Two side covers on a robot's forearm keep dust and spray out of a belt drive and a cable spool, and each needs a seal that survives being taken off for service; that makes 800 a year. The forearm's face is flat, and the cover's rim has a rebate 1 mm deep inside a metal lip that bears on it; the rebate is a long oval with ends of 50 mm radius and centres 272 mm apart. Each end has two M3 screws 46.5 mm from its centre, 35° above and below the long axis, and the mechanism inside needs the opening clear up to 41 mm from the long axis and from the ends' centres.

The gap is fixed at 1 mm by metal touching metal, so the seal must be soft enough to fill it without bending the cover. I take closed-cell foam 1.5 mm thick, squeezed by a third. It is cut from sheet on a steel-rule die, which is cheap and quick for a thin, floppy ring.

The outer edge has a radius of 49.8 mm, so it drops into the rebate with 0.2 mm to spare. The inner edge, at 41.6 mm, leaves 3.2 mm of unbroken foam on the inner side of every screw.

The screw holes are notches, open to the outside. Water that creeps along a screw is then still outside the seal, and no thin strip of foam is left beyond the hole to tear or get caught under the lip.

The model, in build123d:

```python
"""Side gasket."""

import math
from typing import NamedTuple
from build123d import *

STOCK = 3
LEAD = 0.5
CLEAR = {3: 3.4, 4: 4.5, 5: 5.5, 6: 6.6, 8: 9, 10: 11, 12: 13.5}
GASKET_T = 1.5
GASKET_WEB = 3.2
FORK_L = 272
COVER_R = 51.5
COVER_LIP = 1.5
COVER_SCREW_R, COVER_SCREW_ANGLE = 46.5, 35


class Seat(NamedTuple):
    """A round recess below a plane. cored: the hole that is there before; above: metal over the plane that goes with it."""
    name: str
    plane: Plane
    d: float
    depth: float
    cored: float = 0
    lead: float = LEAD
    above: float = 0


class Flat(NamedTuple):
    """A face that is cut down to a plane, inside an outline."""
    name: str
    plane: Plane
    outline: Sketch
    above: float = STOCK
    island: float = 0


def polar(r, angle):
    return r * math.cos(math.radians(angle)), r * math.sin(math.radians(angle))


def flipped(plane):
    return Plane(plane.origin, plane.x_dir, -plane.z_dir)


def polygon(points, r=0):
    with BuildSketch() as s:
        area = sum(a[0] * b[1] - b[0] * a[1] for a, b in zip(points, [*points[1:], points[0]]))
        Polygon(*(points if area > 0 else points[::-1]), align=None)
        if r:
            fillet(s.vertices(), r)
    return s.sketch


def slot(length, d, x=0, y=0, angle=0):
    with BuildSketch() as s:
        with Locations((x, y)):
            SlotCenterToCenter(length, d, rotation=angle)
    return s.sketch


def notch(d, x, y, centre):
    """A slot that leads from a point away from a centre."""
    angle = math.degrees(math.atan2(y - centre[1], x - centre[0]))
    u, v = polar(d, angle)
    return slot(2 * d, d, x + u, y + v, angle)


def prism(sketch, plane, height, draft=0, mode=Mode.ADD):
    """Extrudes a sketch from a plane; draft narrows it as it goes."""
    placed = plane * sketch if height > 0 else flipped(plane) * sketch.mirror(Plane.XZ)
    way = plane.z_dir * (1 if height > 0 else -1)
    faces = [f if f.normal_at().dot(way) > 0 else -f for f in placed.faces()]
    extrude(faces, abs(height), dir=way, taper=draft, mode=mode)


def spindle(profile, plane=Plane.XY, mode=Mode.ADD):
    """Revolves an (r, z) outline about a plane's normal."""
    revolve(Plane(plane.origin, plane.x_dir, -plane.y_dir) * polygon(profile), Axis(plane.origin, plane.z_dir), mode=mode)


def machine(features):
    """Takes holes, seats and flats off the part that is being built."""
    for f in features:
        if isinstance(f, Flat):
            with BuildSketch() as s:
                add(f.outline)
                if f.island:
                    Circle(f.island / 2, mode=Mode.SUBTRACT)
            prism(s.sketch, f.plane, f.above + 1, mode=Mode.SUBTRACT)
        elif isinstance(f, Seat):
            r, top = f.d / 2, f.above + 0.01
            mouth = [(r, -f.lead), (r + f.lead, 0), (r + f.lead, top)] if f.lead else [(r, top)]
            spindle([(0, -f.depth), (r, -f.depth), *mouth, (0, top)], f.plane, Mode.SUBTRACT)
        else:
            r, top = f.d / 2, f.above + 0.01
            mouth = [(r, top)]
            if f.bore:
                mouth = [(r, -f.bore[1]), (f.bore[0] / 2, -f.bore[1]), (f.bore[0] / 2, top)]
            if f.sink:
                mouth = [(r, r - f.sink / 2), (f.sink / 2, 0), (f.sink / 2, top)]
            foot = [(r, -f.depth)]
            if f.thread and f.depth > f.thread + 3 * f.pitch:
                core = (f.d - f.pitch) / 2
                foot = [(core, -f.depth), (core, -f.thread), (r, -f.thread)]
            with BuildPart() as hole:
                spindle([(0, -f.depth), *foot, *mouth, (0, top)])
            add([f.plane.location * Pos(*p) * hole.part for p in f.points], mode=Mode.SUBTRACT)


COVER_SCREWS = [(x + way * u, sign * v) for x, way in ((0, 1), (-FORK_L, -1)) for u, v in [polar(COVER_SCREW_R, COVER_SCREW_ANGLE)] for sign in (-1, 1)]


def fork_outline(r):
    return slot(FORK_L, 2 * r, -FORK_L / 2)


def side_gasket_outline():
    with BuildSketch() as s:
        add(fork_outline(COVER_R - COVER_LIP - 0.2))
        add(fork_outline(COVER_SCREW_R - CLEAR[3] / 2 - GASKET_WEB), mode=Mode.SUBTRACT)
        for x, z in COVER_SCREWS:
            add(notch(CLEAR[3], x, z, (0 if x > 0 else -FORK_L, 0)), mode=Mode.SUBTRACT)
    return s.sketch


outline = side_gasket_outline()
thickness = GASKET_T
features = ()

with BuildPart() as p:
    prism(outline, Plane.XY, thickness)
    machine(features)

result = p.part
```
